The upright front of a robot's body, carrying its forward equipment. Positions are from the centre line and up from the cover skirts' lower edge.

- Cover, welded behind: 526 wide, 189 high.
- Hood, welded above it: 271 wide at 189, narrowing to 184 at 251.
- Two lamps: M60 stems, 88 mm flanges, at ±203, 103.
- Camera: round nose 72 mm across at 0, 186; M4 threads at ±40 and ±42 from its centre.
- Scanner box, about 3 kg, in front: M5 threads at ±93, heights 18 and 98.
- Loudspeaker in front: M4 threads at ±26, 68; its cable passes at 0, 68.
- Scanner cable: at 55, 38, in a grommet for a 20 mm hole.
- Vibration, spray, and hands on the edges.
- 60 a year.

Everything here bolts to one plane, so the piece stays a flat laser-cut plate. DC01 welds to the cover and hood behind it.

With no folds of its own, the plate gets its stiffness from thickness: 3 mm is (3/2)³ = 3.4 times as stiff as 2 mm. The welded cover supports its sides and shoulders.

The outline follows the neighbours, with a raised middle that closes the front of the hood. Corners are rounded by 2 to 4 mm, and both edges are chamfered afterwards for hands.

The lamp holes are 60.5 mm, and each lamp flange ends 16 mm inside the plate's edge. The camera looks through a 76 mm hole, 2 mm clear all round, which leaves 27 mm of plate above it. Screw holes are plain clearance, 4.5 and 5.5 mm, since all threads are in the equipment. Both cables pass through 20 mm holes.

CAD program (build123d, mm):

```python
"""Nose plate, seen from the front: x runs right from the centre line, y up, and the cover skirts' lower edge lies at y = 432."""

from math import radians, sin, tan
from build123d import *

def corners(u, v, about=(0, 0)):
    return [(about[0] + i * u, about[1] + j * v) for i, j in ((1, 1), (-1, 1), (-1, -1), (1, -1))]


def both_sides(points):
    """Closes half an outline by its mirror image in u."""
    return [*points, *[(-p[0], *p[1:]) for p in reversed(points)]]


HANGING = (Align.CENTER, Align.CENTER, Align.MAX)
CLEAR = {3: 3.4, 4: 4.5, 5: 5.5, 6: 6.6, 8: 9, 10: 11, 12: 13, 16: 18}
DECK = 640
COVER_X = 263
COVER_LOW = 432
NOSE_Y = -790
NOSE_T = 3
COVER_FRONT = NOSE_Y + NOSE_T
FRONT_BREAK = -667
FRONT_SLOPE = 9
FRONT_EDGE = DECK - (FRONT_BREAK - COVER_FRONT) * tan(radians(FRONT_SLOPE))
HOOD_X = 90
HOOD_TOP = 683
HOOD_SIDE = 55
LAMP_X = 203
LAMP_Z = 535
LAMP_THREAD = 60
NOSE_CAMERA_Z = 618
NOSE_WINDOW = 76
NOSE_CAMERA_SCREWS = corners(40, 42)
BOX_SCREWS = corners(93, 40, (0, 490))
SPEAKER_Z = 500
SPEAKER_SCREW_X = 26
SCANNER_PORT = (55, 470)
GROMMET_D = 20


def outline(points, plane=Plane.XY, bevel=False):
    """Sketch through the corners (u, v); a third value rounds that corner, or chamfers it."""
    if sum(a[0] * b[1] - b[0] * a[1] for a, b in zip(points, [*points[1:], points[0]])) < 0:
        points = points[::-1]
    spots, turns, edges = [Vector(p[0], p[1]) for p in points], [], []
    for k, (point, spot) in enumerate(zip(points, spots)):
        size = point[2] if len(point) > 2 else 0
        back, on = (spots[k - 1] - spot).normalized(), (spots[(k + 1) % len(spots)] - spot).normalized()
        half = radians(back.get_angle(on)) / 2
        leg = size if bevel else size / tan(half)
        turns.append((spot + back * leg, spot + on * leg))
        if size and bevel:
            edges.append(Edge.make_line(*turns[-1]))
        elif size:
            edges.append(Edge.make_three_point_arc(turns[-1][0], spot + (back + on).normalized() * (size / sin(half) - size), turns[-1][1]))
    edges += [Edge.make_line(a[1], b[0]) for a, b in zip(turns, [*turns[1:], turns[0]]) if (a[1] - b[0]).length > 1e-6]
    face = Face(Wire.combine(edges, tol=1e-5)[0])
    return plane * (face if face.normal_at().Z > 0 else -face)


def holes(points, d, top, depth=None, place=Location()):
    """Holes down from z = top, to z = 0 unless a depth is given."""
    with Locations(*[place * Pos(u, v, top) for u, v in points]):
        Cylinder(d / 2, depth or top, align=HANGING, mode=Mode.SUBTRACT)


def hood_x(z):
    return HOOD_X + 2 + (HOOD_TOP - z) / tan(radians(HOOD_SIDE))


with BuildPart() as plate:
    extrude(outline(both_sides([(COVER_X, COVER_LOW, 2), (COVER_X, FRONT_EDGE, 2), (hood_x(FRONT_EDGE), FRONT_EDGE, 2), (hood_x(HOOD_TOP), HOOD_TOP, 4)])),
            amount=NOSE_T)
    holes(both_sides([(LAMP_X, LAMP_Z)]), LAMP_THREAD + 0.5, NOSE_T)
    holes([(0, NOSE_CAMERA_Z)], NOSE_WINDOW, NOSE_T)
    holes(NOSE_CAMERA_SCREWS, CLEAR[4], NOSE_T, place=Pos(0, NOSE_CAMERA_Z))
    holes(BOX_SCREWS, CLEAR[5], NOSE_T)
    holes(both_sides([(SPEAKER_SCREW_X, SPEAKER_Z)]), CLEAR[4], NOSE_T)
    holes([(0, SPEAKER_Z), SCANNER_PORT], GROMMET_D, NOSE_T)

result = plate.part
```
